This piece closes the top of a pallet truck's fork at its tip. Measure x from the end of the fork channel toward the nose, y from the fork's middle.

- The channel is 180 mm wide, with outside corners of 10 mm radius. The tip's top must run on flush from it.
- Below the plate a 5 mm skirt tapers from 180 mm at x 0 to a round nose of 60 mm radius centred at x 90. Cover it to its outside.
- The underside may lie at most 18 mm below the channel's top.
- An entry roller's bracket hangs below on two M5 screws at x 7, y ±9. They reach 7 mm in.
- A sensor hangs on two M3 screws at x 126 and 142, y 0. They reach 5 mm in.
- The top must stay closed over all four screws.
- Pallet load on the tip is about 0.5 kN, with knocks on entry.
- 400 a year, for dry halls.

The outline follows the skirt, so the real choice is thickness. Strength asks little: 0.5 kN acting 60 mm from the root gives 30 N m, and a section 180 x 15 mm sees under 5 MPa. The screws decide. An M5 thread 9 mm deep needs a hole almost 12 mm deep with its drill point, so a 15 mm plate leaves 3 mm of closed top.

I cut it by laser from S235, which welds readily to channel and skirt. The upper edge along the taper and round the nose is then milled to a 10 mm radius. It carries on the channel's bent corner and lets the tip slide under a pallet board without catching. The root edge stays square to meet the channel.

The top also has a round recess 70 mm across and 5 mm deep. It leaves 10 mm of plate and lies clear of all four threads. These are tapped from below.

The part in build123d (millimetres):

```python
"""Tip plate. The channel ends at x = -1105, and the nose points to -x; the underside is z = 0."""

import math
from functools import cache
from build123d import *

FORK_W = 180
FORK_T = 5
FORK_BEND = 5
FORK_L = 1230
HEEL_X = -25
TIP_R = 60
TIP_T = 15
TIP_L = 150
TIP_RECESS_X, TIP_RECESS_D, TIP_RECESS_DEEP = -1175, 70, 5
ENTRY_X = -1150
ENTRY_SCREWS = ((38, -9), (38, 9))
TIP_SENSOR_X = -1239
TIP_SENSOR_PITCH = 16
TIP_ROOT = HEEL_X - FORK_L + TIP_L
TIP_CENTRE = HEEL_X - FORK_L + TIP_R
PITCH = {3: 0.5, 4: 0.7, 5: 0.8, 6: 1, 8: 1.25, 20: 2.5}
CORE = {3: 2.5, 4: 3.3, 5: 4.2, 6: 5, 8: 6.8}
HIGH = (Align.CENTER, Align.CENTER, Align.MAX)
SIDES = (-1, 1)


def outline(*corners):
    """A face through corners (x, y) or (x, y, radius)."""
    points, edges, stops = [Vector(*c[:2]) for c in corners], [], []
    for k, corner in enumerate(corners):
        p = points[k]
        a, b = (points[k - 1] - p).normalized(), (points[(k + 1) % len(points)] - p).normalized()
        r, half = (corner[2] if len(corner) > 2 else 0), math.radians(a.get_angle(b)) / 2
        run = r / math.tan(half) if r else 0
        stops.append((p + a * run, p + (a + b).normalized() * (r / math.sin(half) - r) if r else None, p + b * run))
    for k, (start, middle, end) in enumerate(stops):
        if (start - stops[k - 1][2]).length > 1e-6:
            edges.append(Edge.make_line(stops[k - 1][2], start))
        if middle is not None:
            edges.append(Edge.make_three_point_arc(start, middle, end))
    face = Face(Wire(edges))
    return face if face.normal_at().Z > 0 else -face


def belt(*pulleys):
    """The face inside a belt laid anticlockwise round pulleys (x, y, radius); a negative radius is a hollow, 0 a corner."""
    runs, edges = [], []
    for (x0, y0, r0), (x1, y1, r1) in zip(pulleys, pulleys[1:] + pulleys[:1]):
        way = math.atan2(y1 - y0, x1 - x0) - math.asin((r1 - r0) / math.hypot(x1 - x0, y1 - y0))
        out = Vector(math.sin(way), -math.cos(way))
        runs.append((Vector(x0, y0) + out * r0, Vector(x1, y1) + out * r1))
    for k, (start, end) in enumerate(runs):
        if pulleys[k][2]:
            edges.append(Edge.make_tangent_arc(runs[k - 1][1], runs[k - 1][1] - runs[k - 1][0], start))
        edges.append(Edge.make_line(start, end))
    return Face(Wire(edges))


def turned(*steps):
    """Half section of a round piece in (radius, z), from corners (diameter, z)."""
    return outline(*((d / 2, z) for d, z in steps))


def drill_depth(d, depth):
    """A blind thread is drilled two pitches deeper."""
    return depth + 2 * PITCH[d]


@cache
def tapped(d, depth):
    """A blind tapped hole, down from z = 0."""
    floor = -drill_depth(d, depth)
    with BuildPart() as hole:
        with BuildSketch(Plane.XZ):
            add(turned((0, 0), (d, 0), (d, -depth), (CORE[d], -depth), (CORE[d], floor), (0, floor - 0.3 * CORE[d])))
        revolve(axis=Axis.Z)
    return hole.part


def facing(point, way):
    """A place whose z points along way."""
    return Plane(origin=point, z_dir=way).location


def tip_outline():
    return belt((TIP_ROOT, FORK_W / 2, 0), (TIP_CENTRE, 0, TIP_R), (TIP_ROOT, -FORK_W / 2, 0))


TIP_THREADS = [(TIP_SENSOR_X + s * TIP_SENSOR_PITCH / 2, 0, 3, 7) for s in SIDES] + [(ENTRY_X + x, y, 5, 9) for x, y in ENTRY_SCREWS]


@cache
def make_tip_plate():
    with BuildPart() as tip:
        with BuildSketch():
            add(tip_outline())
        extrude(amount=TIP_T)
        fillet([e for e in tip.edges().group_by(Axis.Z)[-1] if e.center().X < TIP_ROOT - 1], FORK_BEND + FORK_T)
        with Locations((TIP_RECESS_X, 0, TIP_T)):
            Cylinder(TIP_RECESS_D / 2, TIP_RECESS_DEEP, align=HIGH, mode=Mode.SUBTRACT)
        for x, y, d, depth in TIP_THREADS:
            add(facing((x, y, 0), (0, 0, -1)) * tapped(d, depth), mode=Mode.SUBTRACT)
    return tip.part


result = make_tip_plate()
```
